Four motor leads in a robot twist between two fixed ends. At each end, this part holds their sockets and clamps the bundle. Datum: the face that the sockets' nuts bear on, at x = 0, on the mounting plane; the plugs are on the +x side.

- Rests on two M4 threads at x = 25, 92 mm apart.
- Free room below: at one end the part bridges an opening 80 mm wide and longer than itself; at the other it stands on 7 mm standoffs.
- Four M12 panel sockets in a row, facing along x, with 14 mm nuts. A lead must come away with its socket on.
- Bundle clamp: 15 mm, one M6 screw. It should hold the bundle about 75 mm from the sockets, on the plugs' side.
- Cover bosses, 12 mm across at the foot, stand 52 mm off the middle, at x = −26 and 64.
- The cover's inside falls from 25.5 mm high at 25 mm off the middle to 4.7 at 56. Keep about 3 mm away.
- Dry, constantly flexing leads. 800 a year.

A lead has to leave with its socket on, so the sockets sit in slots that are open at the top and not in round holes. Each slot is 12.2 mm wide, and the socket's nut clamps it. At 18 mm pitch, 5.8 mm of metal stays between slots.

The part is 1.5 mm galvanised sheet, laser-cut with one bend; the loads are only plugging and cable pull. The upright tab is 74 mm wide and 15.5 high. Its top corners are cut back 2.5 mm, because square ones would come within 2 mm of the sloping cover.

The base is 88 mm wide, which passes the cover's bosses with 2 mm to spare. Between the bosses, two ears widen it to 102 mm and reach the M4 screws.

The clamp's hole is at x = 78, 16.5 mm off the middle, so the bundle itself lies on the centre line. A pressed M6 nut lets its screw be driven from above.

The model, in build123d:

```python
"""Lead plate. The sockets drop into open slots, so that a motor comes away with its leads."""

import math
from typing import NamedTuple
from build123d import *

POINT, JIG_POINT = (0.5 / math.tan(math.radians(angle / 2)) for angle in (140, 118))  # the points of the mill's drills and of the jig's, in diameters
PITCH = {3: 0.5, 4: 0.7, 5: 0.8, 6: 1, 8: 1.25, 10: 1.5, 12: 1.75, 16: 2}
TAP_DRILL = {3: 2.5, 4: 3.3, 5: 4.2, 6: 5, 8: 6.8, 10: 8.5, 12: 10.2}
CLEAR = {3: 3.4, 4: 4.5, 5: 5.5, 6: 6.6, 8: 9, 10: 11, 12: 13.5, 16: 18}
HEAD = {3: 5.5, 4: 7, 5: 8.5, 6: 10, 8: 13, 10: 16, 12: 18, 16: 24}  # ISO 4762
COUNTERSUNK = 2.24  # an ISO 10642 head, in diameters
WAYS = {"+X": (1, 0, 0), "-X": (-1, 0, 0), "+Y": (0, 1, 0), "-Y": (0, -1, 0), "+Z": (0, 0, 1), "-Z": (0, 0, -1)}


def face(way, x=0, y=0, z=0):
    """The plane through a point that looks along one of the axes."""
    return Plane((x, y, z), x_dir=(0, 1, 0) if "X" in way else (1, 0, 0), z_dir=WAYS[way])


def grid(xs, ys):
    return [(x, y) for x in xs for y in ys]


def rect(x0, x1, y0, y1, r=0):
    return [(x0, y0, r), (x1, y0, r), (x1, y1, r), (x0, y1, r)]


def mirrored(half):
    """An outline from its half above the x axis."""
    return half + [(x, -y, *r) for x, y, *r in half[::-1] if y]


class Holes(NamedTuple):
    """Holes drilled into a face. depth: at full diameter; kind: plain, tapped or reamed; sink: a counterbore's diameter and depth."""
    face: Plane
    points: list
    d: float
    depth: float
    kind: str = "plain"
    through: bool = True
    sink: tuple = ()
    pitch: float = 0  # of a fine thread
    run_on: float = 0  # the tap drill goes so deep, as a grease way
    point: float = POINT
    cone: float = 0  # diameter of a countersink of 90 degrees

    @property
    def core(self):
        return self.d - self.pitch if self.pitch else TAP_DRILL[self.d]

    @property
    def drilled(self):
        return self.run_on or self.depth + 2 * (self.pitch or PITCH[self.d])


class Bolts(NamedTuple):
    """Screws across a joint face, which looks toward their heads; grip: from there to under the heads, or to the top of countersunk ones."""
    face: Plane
    points: list
    m: int
    length: int
    grip: float
    standard: str = "ISO4762"

    def tapped(self, wall=0, on=None):
        return Holes(on or self.face, self.points, self.m, wall or math.ceil(self.length - self.grip + 1.6 * PITCH[self.m]), "tapped", bool(wall))

    def clear(self, sunk=0, on=None):
        holes = Holes((on or self.face).offset(self.grip + sunk), self.points, CLEAR[self.m], self.grip + sunk)
        if self.standard == "ISO10642":
            return holes._replace(cone=COUNTERSUNK * self.m + 2 * sunk)
        return holes._replace(sink=(HEAD[self.m] + 1, sunk) if sunk else ())


STANDOFF = 7
REAR_X = 130
CLIP_EAR = 9
LAND_Y = 72
LEAD_PLATE_X, LEAD_PLATE_T, LEAD_TAB, SOCKET_PITCH, SOCKET_H, LEAD_CLIP_X = 206, 1.5, (37, 15.5), 18, 12, 78  # holds four sockets in a tab, and the clamp of their leads
TAB_CORNER = 2.5  # cut back, so that the tab stays 3 from the cover's cast inside
LEAD_PLATE = mirrored([(6, 44, 2), (12, 44, 2), (12, 51, 4), (38, 51, 4), (38, 44, 2), (86, 44, 4)])
LEAD_SEATS = {"forearm": face("+Y", LEAD_PLATE_X, LAND_Y), "elbow": face("-X", REAR_X - STANDOFF, -36, 140)}
LEAD_BOLTS = {link: Bolts(seat, grid([25], (-46, 46)), 4, 8, LEAD_PLATE_T) for link, seat in LEAD_SEATS.items()}
LEAD_CLIP_D = 15
LEAD_CLIP_AT = (LEAD_CLIP_X, LEAD_CLIP_D / 2 + CLIP_EAR)


def corners(points):
    """For each corner (x, y), (x, y, radius) or (x, y, -chamfer) of an outline: where it starts, its middle if it is an arc, and where it ends."""
    out = []
    for k, (x, y, *size) in enumerate(points):
        at, size = Vector(x, y), size[0] if size else 0
        u, v = ((Vector(*points[j % len(points)][:2]) - at).normalized() for j in (k - 1, k + 1))
        half = math.radians(u.get_angle(v)) / 2
        back = size / math.tan(half) if size > 0 else -size
        out.append((at + u * back, at + (u + v).normalized() * (size / math.sin(half) - size) if size > 0 else None, at + v * back))
    return out


def wire(runs):
    """Joins corners with straight lines."""
    edges = []
    for (start, middle, end), (following, _, _) in zip(runs, runs[1:] + runs[:1]):
        if (end - start).length > 1e-5:
            edges.append(Edge.make_three_point_arc(start, middle, end) if middle else Edge.make_line(start, end))
        if (following - end).length > 1e-5:
            edges.append(Edge.make_line(end, following))
    return Wire(edges)


def outline(points, on=Plane.XY):
    clockwise = sum(a[0] * b[1] - a[1] * b[0] for a, b in zip(points, points[1:] + points[:1])) < 0
    return on * Face(wire(corners(points[::-1] if clockwise else points)))


def prism(points, on, height, draft=0, mode=Mode.ADD):
    extrude(outline(points, on), height, taper=draft, mode=mode)


def drill(*patterns):
    tools = []
    for h in patterns:
        r, top = h.d / 2, (h.sink[0] if h.sink else h.cone or h.d) / 2
        profile = [(0, 1), (top, 1)] + ([(top, -h.sink[1]), (r, -h.sink[1])] if h.sink else [(top, 0), (r, r - top)] if h.cone else [])
        if h.through:
            profile += [(r, -h.depth - 1), (0, -h.depth - 1)]
        elif h.kind == "tapped":
            profile += [(r, -h.depth), (h.core / 2, -h.depth), (h.core / 2, -h.drilled), (0, -h.drilled - h.point * h.core)]
        elif h.kind == "reamed" and h.point == POINT:
            profile += [(r, -h.depth), (r - 0.1, -h.depth), (r - 0.1, -h.depth - 1), (0, -h.depth - 1 - POINT * (h.d - 0.2))]
        else:
            profile += [(r, -h.depth), (0, -h.depth - h.point * h.d)]
        tool = Solid.revolve(outline(profile, Plane.XZ), 360, Axis.Z)
        tools += [tool.moved(h.face.location * Pos(x, y)) for x, y in h.points]
    add(tools, mode=Mode.SUBTRACT)


CLINCH = {3: (4.2, 6.3, 1.5), 6: (8.7, 11, 4)}  # hole, body, height
FITTING_HOLE = 12.2
SOCKET_ROW = [(k - 1.5) * SOCKET_PITCH for k in range(4)]
LEAD_PLATE_HOLES = [Holes(face("+Z", z=LEAD_PLATE_T), points, d, LEAD_PLATE_T) for points, d in ((LEAD_BOLTS["forearm"].points, CLEAR[4]), ([LEAD_CLIP_AT], CLINCH[6][0]))]

(half, high), t = LEAD_TAB, LEAD_PLATE_T
with BuildPart() as plate:
    prism([(0, 0, 2 * t), (LEAD_PLATE[0][0], 0), (LEAD_PLATE[0][0], t), (t, t, t), (t, high), (0, high)], face("-Y", y=half), 2 * half)
    prism(LEAD_PLATE, Plane.XY, t)
    for y in SOCKET_ROW:
        prism(rect(y - FITTING_HOLE / 2, y + FITTING_HOLE / 2, SOCKET_H - FITTING_HOLE / 2, 2 * high, FITTING_HOLE / 2), face("+X"), t, mode=Mode.SUBTRACT)
    for side in (1, -1):
        prism([(side * half, high - TAB_CORNER), (side * half, high), (side * (half - TAB_CORNER), high)], face("+X"), t, mode=Mode.SUBTRACT)
    drill(*LEAD_PLATE_HOLES)

result = plate.part
```
